In a camera mast the neck turns round a standing hollow shaft, and this part, fixed to the neck's side wall, must turn a thin tube inside that shaft, which drives a slip ring and carries two 3.5 mm cables up and out. Taking heights from the top of the standing shaft on the turning axis, the tube (9 mm outside, 8 mm bore) ends 3.5 mm up with a notch 3 mm wide and 2.5 deep across its end, a tilt shaft passes 13 mm up, and the wall's inner face is 52 mm from the axis with M3 screws coming through it at −6 mm, 7.5 mm to either side. The drag is at most 0.05 N m at 60 degrees per second, play must not strain the tube, and 20 are needed a year.

What matters is height: the part has to pass between a shaft that stands still and one above it, and leave the cables room to bend. The arm is 4.9 mm high. It runs 0.6 mm above the standing shaft and leaves 7.5 mm under the tilt shaft.

**Drive.** Round the tube the eye has a 9.4 mm socket with two keys, 2.6 mm wide, that stand in the notch. The 0.2 mm of play on each side lets the tube find its own centre. At 0.05 N m each key pushes with about 6 N on 1.15 mm² of tube wall, some 5 MPa, which nylon bears.

**Cables.** Above the tube the eye narrows to the tube's 8 mm bore, and its upper edge is rounded by 1.5 mm, so the cables bend over nylon. With its 0.2 mm of play the tube's end can still stand 0.2 mm into their way, so the tube's inner edge must be rounded by 0.2 mm before the cables go in.

**Fixing.** An 8 mm wide bar leads to a foot 26 mm wide, which drops to the screws and holds two M3 inserts.

Keys inside a blind socket are awkward to mill. Sintered PA12 gives them at once, and it insulates.

The model, in build123d:

```python
"""Ring arm. Two keys in its eye drive the tube, and a bell mouth leads the wires out.

The turning axis is Z, and the top of the standing shaft lies at z = 627.
"""

from build123d import *

NECK_HALF = 66
NECK_WALL = 14
RING_TUBE, RING_TUBE_ENDS, RING_NOTCH = (9, 0.5), (545, 630.5), (3, 2.5)  # turns the slip ring and carries its leads
RING_ARM_ZS, RING_ARM_SCREWS = (627.6, 632.5), [(y, 621) for y in (-7.5, 7.5)]
LEAD_IN = 0.5
INSERTS = {3: (4, 5), 4: (5, 6)}  # thread: hole and length of the heat-set insert
X = Vector(1, 0, 0)
Z = Vector(0, 0, 1)


def rod(at, way, diameter, length):
    return Solid.make_cylinder(diameter / 2, length, Plane(origin=at, z_dir=way))


def block(xs, ys, zs):
    (x0, x1), (y0, y1), (z0, z1) = sorted(xs), sorted(ys), sorted(zs)
    return Solid.make_box(x1 - x0, y1 - y0, z1 - z0, Plane((x0, y0, z0)))


def turned(outline):
    """A solid of revolution about Z from its (diameter, height) corners."""
    return Solid.revolve(Face(Wire.make_polygon([(d / 2, 0, z) for d, z in outline])), 360, Axis.Z)


def seat(at, way, diameter, depth):
    """A bore with a lead-in at its mouth."""
    return Plane(origin=at, z_dir=way).location * turned([(0, 0), (diameter + 2 * LEAD_IN, 0), (diameter, LEAD_IN), (diameter, depth), (0, depth)])


def insert_hole(at, way, thread):
    hole, length = INSERTS[thread]
    return rod(at, way, hole, length + 3)


NECK_INSIDE = NECK_HALF - NECK_WALL
RING_TUBE_BORE = RING_TUBE[0] - 2 * RING_TUBE[1]


def ring_notch(play=0.0):
    (width, depth), top = RING_NOTCH, RING_TUBE_ENDS[1]
    return block((-6, 6), (play - width / 2, width / 2 - play), (top - depth + play, top + play))


(low, high), top, bore, play = RING_ARM_ZS, RING_TUBE_ENDS[1], RING_TUBE_BORE, 0.2
socket = RING_TUBE[0] + 2 * play
with BuildPart() as arm:
    add([rod((0, 0, low), Z, 15, high - low), block((0, NECK_INSIDE), (-4, 4), RING_ARM_ZS), block((NECK_INSIDE - 8, NECK_INSIDE), (-13, 13), (RING_ARM_SCREWS[0][1] - 5, high))])
    add(seat((0, 0, low), Z, socket, top + play - low) - ring_notch(play), mode=Mode.SUBTRACT)
    add(rod((0, 0, low), Z, bore, high - low), mode=Mode.SUBTRACT)
    fillet(min(arm.edges().filter_by(GeomType.CIRCLE).group_by(Axis.Z)[-1], key=lambda edge: edge.radius), 1.5)
    add([insert_hole((NECK_INSIDE, y, z), -X, 3) for y, z in RING_ARM_SCREWS], mode=Mode.SUBTRACT)

result = arm.part
```
